Inside a toy robot finger, a hidden link makes the fingertip bend together with the joint behind it. 300 are needed a year.

Datum: X forward from the knuckle's axis, Z up from the finger's underside, finger straight.
- Pivots: 2 mm steel pins at (8.5, 5.6) and (28.4, 7.6).
- It runs in slots 2.2 mm wide. The slot's ceiling is at Z 8.2 up to X 11.3, and at Z 8.6 from X 16.2 to X 23.7. Between the two, the next segment's nose hangs into the slot from X 10.6 to X 13, down to Z 6.0; it moves up with the first pin below. It should not hang below Z 0.
- Four other 2 mm pins cross the slot. Seen from the link, they move as the finger curls:
  - from (14, 6.4) up to (11.1, 10.5);
  - from (25.5, 2.2) to (21.0, 3.3);
  - from (30.8, 4.6) to (26.8, 4.1);
  - from (0, 4.9), the knuckle, to (4.0, -1.7).
- Load along the line of the pivots: 17 N in normal use, 50 N when the user tugs hard.

A straight bar between the pivots would hit the first crossing pin, so the link has to go round it. It dips to Z 5.1 under that pin, leaving 0.3 mm, and about 0.5 mm to the nose behind it. It then arches over the second pin and has a small neck over the third, where both come closest at full curl. The knuckle's pin stays 1.6 mm off its lower rear corner.

The dip puts the material about 3.6 mm off the line of load. I therefore let the link hang down to Z 0 there, which makes it 5.1 mm deep. At 50 N it sees 50 × 3.6 / 7.8 = 23 MPa in bending and 5 MPa direct, against about 45 for PLA along its layers.

It is 1.8 mm thick, with 0.2 mm on each side in the slot. The eyes have a radius of 2.3 mm round holes drilled 2.05 mm.

I print it solid, lying on its side. The whole outline then lies within the layers, and both holes stand upright and come out round.

The part in build123d (millimetres):

```python
"""Centre link."""

import cmath
import math
from build123d import *

GAP = 0.3  # between pieces that pass each other
LEAD = 0.3
RUN_HOLE = 2.05  # drilled; every pin slides in by hand, and lies captive between two closed ends
DRILL_POINT = 0.3  # length of a drill's point over its diameter
CENTRE_REAR = (8.5, 5.6)  # centre link on the first segment
CENTRE_FRONT = (28.4, 7.6)  # centre link on the tip segment
CENTRE_T = 1.8
MID_CEILING = 8.6
MID_FRONT = 23.7
LINK_EYE_R = 2.3
CENTRE_BELLY = (6, 18.4)
CENTRE_WAIST, CENTRE_WAIST_X = 5.1, (12.6, 14.4)  # it passes under the middle joint's pin
CENTRE_ARCH, CENTRE_ARCH_R = (21, 3.1), 1.6  # and arches over the second crossing pin
CENTRE_NECK, CENTRE_NECK_R = (26.8, 4.1), 1.3  # and over the tip's pin at full curl
ALONG_Y = dict(dir=(0, 1, 0))


def side(y):
    """The plane of a side view (X, Z) at y."""
    return Plane.XZ.offset(-y)


def outline(plane, *corners):
    """A closed outline, counter-clockwise through points (u, v) and round circles (u, v, r); a negative r is a hollow."""
    spots = [(complex(*c[:2]), c[2] if len(c) > 2 else 0) for c in corners]
    ahead = spots[1:] + spots[:1]
    normals = [(q - p) / abs(q - p) * cmath.exp(-1j * math.acos((r - s) / abs(q - p))) for (p, r), (q, s) in zip(spots, ahead)]
    uv = lambda c: (c.real, c.imag)
    with BuildSketch(plane) as sketch:
        with BuildLine():
            for (p, r), (q, s), before, n in zip(spots, ahead, normals[-1:] + normals, normals):
                if r:
                    sweep_by = math.copysign(cmath.phase(n / before if r > 0 else before / n) % math.tau, r)
                    ThreePointArc(uv(p + r * before), uv(p + r * before * cmath.exp(0.5j * sweep_by)), uv(p + r * n))
                Line(uv(p + r * n), uv(q + s * n))
        make_face()
    return sketch.sketch


def bore(at, y0, y1, d, lead=LEAD, blind=False):
    """A pivot hole along Y, entered at y0 through a lead-in; a blind one ends in the drill's point."""
    r, depth = d / 2, abs(y1 - y0)
    mouth = Plane((at[0], y0, at[1]), x_dir=(0, math.copysign(1, y1 - y0), 0), z_dir=(1, 0, 0))
    with BuildPart() as hole:
        revolve(outline(mouth, (0, 0), (depth + blind * DRILL_POINT * d, 0), (depth, r), *dict.fromkeys([(lead, r), (0, r + lead)])), Axis(mouth.origin, mouth.x_dir))
    return hole.part


with BuildPart() as part:
    extrude(outline(side(-CENTRE_T / 2), (CENTRE_BELLY[0], 0), (CENTRE_BELLY[1], 0), (*CENTRE_ARCH, -CENTRE_ARCH_R), (*CENTRE_NECK, -CENTRE_NECK_R),
                    (*CENTRE_FRONT, LINK_EYE_R), (MID_FRONT, MID_CEILING - GAP), (CENTRE_BELLY[1] + 1, CENTRE_FRONT[1]),
                    *[(x, CENTRE_WAIST + 2, -2) for x in CENTRE_WAIST_X[::-1]], (*CENTRE_REAR, LINK_EYE_R)), CENTRE_T, **ALONG_Y)
    for at in (CENTRE_REAR, CENTRE_FRONT):
        add(bore(at, -CENTRE_T / 2, CENTRE_T / 2, RUN_HOLE), mode=Mode.SUBTRACT)

result = part.part
```
